On the ridge of a prosthetic arm's armour, near the elbow, sits a raised ornament that carries a second, hook-shaped one. Take the front of its two 4 mm locating pegs as datum; the other is 24 mm nearer the elbow, and their tops are 63.5 and 69.5 mm above the forearm's axis. The curved surface beneath has its ridge at 58.6 mm, 13 mm ahead of the datum, and at 65.6 mm, 22 mm behind it. The hook is 11 mm wide and sits on a plane that rises 13° toward the elbow, starting 6 mm ahead of the datum at 68 mm height; its own 4 mm pegs, 2.4 mm long, are 8 and 23 mm along that plane. The strapped upper arm swings close, so nothing may reach more than 42 mm behind the datum. Its plate stops 9 mm ahead on the ridge. Thirty a year, handled daily but unloaded.

The hook needs a sloping seat above a curved plate, so I build up to it in four stacked tiers, each pointed toward the hand and sloping at 13° under the hook. The lowest is about 34 mm wide. The top one is 14 to 16 mm, enough for the 11 mm hook. The third is narrower than the top, which leaves a shadow line beneath it.

The tiers end progressively further from the upper arm. The lowest stops 39 mm behind the datum, with a chamfered edge, and the top one 31 mm. The front point is 27 mm ahead, and overhangs the plate's edge by 18 mm.

The underside is cut to the plate's curve with 0.2 mm for glue. Holes of 4.4 mm take the locating pegs, and two more, 2.8 mm deep, take the hook's.

It is PLA, printed show face up in 0.1 mm layers, since coarse steps would show on so shallow a slope. Paint covers the rest. The arched underside needs support, and so does the top tier's ledge, which juts 2 mm at the sides and 4 mm at the point.

The model, in CadQuery:

```python
"""Crest.

The origin lies in the elbow's axis, X runs toward the shoulder and Y up through the ridge.
The brief's datum, the front locating peg, stands at x = -92, and its heights are y.
"""

import math
import cadquery as cq

GLUE = 0.2  # bond line, and the play of pieces that are pushed together
DOWEL_D = 4  # printed pegs that locate glued pieces
FAR = 120  # reach of cutting tools
FOREARM = [(-280, -28, 0, 27, 21.5), (-262, -28, 0, 27, 21.5), (-245, -28, 0, 28, 23), (-210, -29, 2, 33, 26), (-175, -31, 5, 40, 30),
           (-140, -34, 7, 48, 35), (-105, -38, 8, 54, 38), (-70, -40, 8, 56, 38.5), (-35, -40, 8, 55, 38), (0, -40, 8, 54, 37.5),
           (35, -40, 8, 54, 37)]
FOREARM_FULL = 2.2  # 2 is an ellipse
SADDLE = [*((x, mid, top, w, FOREARM_FULL) for x, _, mid, top, w in FOREARM[:6]),
          (-105, 8, 55, 38, FOREARM_FULL), (-70, 10, 62, 41.5, 2.5), (-35, 15, 70.5, 46.5, 3), (0, 18, 76, 47.5, 3.2), (35, 20, 79, 48, 3.2)]
SKIRT_Y = -45
PLATE_T = 1.6
GREY_IN = 0.2
GREY_OUT = GREY_IN + PLATE_T
TEAL_IN = GREY_OUT + 0.2
TEAL_OUT = TEAL_IN + PLATE_T
EDGE_ROUND = 0.7
CREST_PEGS = [(-92, 63.5), (-68, 69.5)]  # x and top of the pegs that locate the crest and the two layers of plate beneath it
CREST_LINE, CREST_SLOPE, CREST_END, CREST_NOSE = (-98, 60.5), 13, -52, 2.4  # first the knee of the line that the tiers' heights are counted from; the lowest top lies 0.5 over it
CREST_TIERS = [(0.5, -119, 16.5, 17), (3.5, -115, 11.5, 12), (5, -108, 6, 5), (7.5, -112, 8, 7)]
HOOK_PEGS = (8, 23)
SLOPE = math.radians(CREST_SLOPE)
HOOK_SEAT = cq.Plane(
    origin=(CREST_LINE[0], CREST_LINE[1] + CREST_TIERS[-1][0], 0),
    xDir=(math.cos(SLOPE), math.sin(SLOPE), 0),
    normal=(-math.sin(SLOPE), math.cos(SLOPE), 0),
)


def half_oval(x, mid, high, z0, z1, full):
    """Half a section across X, from z1 over mid + high to z0."""
    steps, points = 12, []
    for k in range(steps + 1):
        c, s = math.cos(k * math.pi / steps), math.sin(k * math.pi / steps)
        r = (abs(c) ** full + abs(s) ** full) ** (-1 / full)
        points.append(cq.Vector(x, mid + high * r * s, (z0 + z1) / 2 + (z1 - z0) / 2 * r * c))
    ways = [cq.Vector(0, way * high * math.pi / steps, 0) for way in (1, -1)]
    return cq.Edge.makeSpline(points, tangents=ways, parameters=list(range(steps + 1)), scale=False)


def saddle(grow):
    """The form that the armour lies on: an arch above its widest line, and straight skirts below."""
    sections = []
    for x, mid, ridge, w, full in SADDLE:
        w += grow
        skirt = cq.Wire.makePolygon([cq.Vector(x, mid, -w), cq.Vector(x, SKIRT_Y, -w), cq.Vector(x, SKIRT_Y, w), cq.Vector(x, mid, w)])
        sections.append(cq.Wire.assembleEdges([half_oval(x, mid, ridge + grow - mid, -w, w, full), *skirt.Edges()]))
    return cq.Workplane(obj=cq.Solid.makeLoft(sections))


def symmetric(half):
    """A whole outline from its half above the line y = 0."""
    return half + [(x, -y) for x, y in reversed(half)]


knee, y = CREST_LINE
rise = (CREST_END - knee) * math.tan(SLOPE)


def top(height):
    return [(-125, y + height - 2.5), (knee, y + height), (CREST_END, y + height + rise)]


crest = cq.Workplane()
foot = -15
for height, point, wide, narrow in CREST_TIERS:
    plan = symmetric([(point, CREST_NOSE / 2), (knee, wide), (CREST_END - 1.2 * height, narrow)])
    side = cq.Workplane("XY").polyline(top(foot) + top(height)[::-1]).close().extrude(FAR, both=True)
    crest = crest.union(cq.Workplane("XZ").polyline(plan).close().extrude(-FAR).intersect(side))
    foot = height

crest = crest.edges("|Z").edges(">X").edges(">Y").chamfer(EDGE_ROUND)
crest = crest.cut(
    cq.Workplane(HOOK_SEAT)
    .pushPoints([(u, 0) for u in HOOK_PEGS])
    .circle(DOWEL_D / 2 + GLUE)
    .extrude(-2.8)
)
crest = crest.cut(saddle(TEAL_OUT + 0.2))
for x, peg_top in CREST_PEGS:
    crest = crest.cut(
        cq.Workplane("XZ", origin=(x, 20, 0)).circle(DOWEL_D / 2 + GLUE).extrude(-(peg_top + 2 * GLUE - 20))
    )

result = crest
```
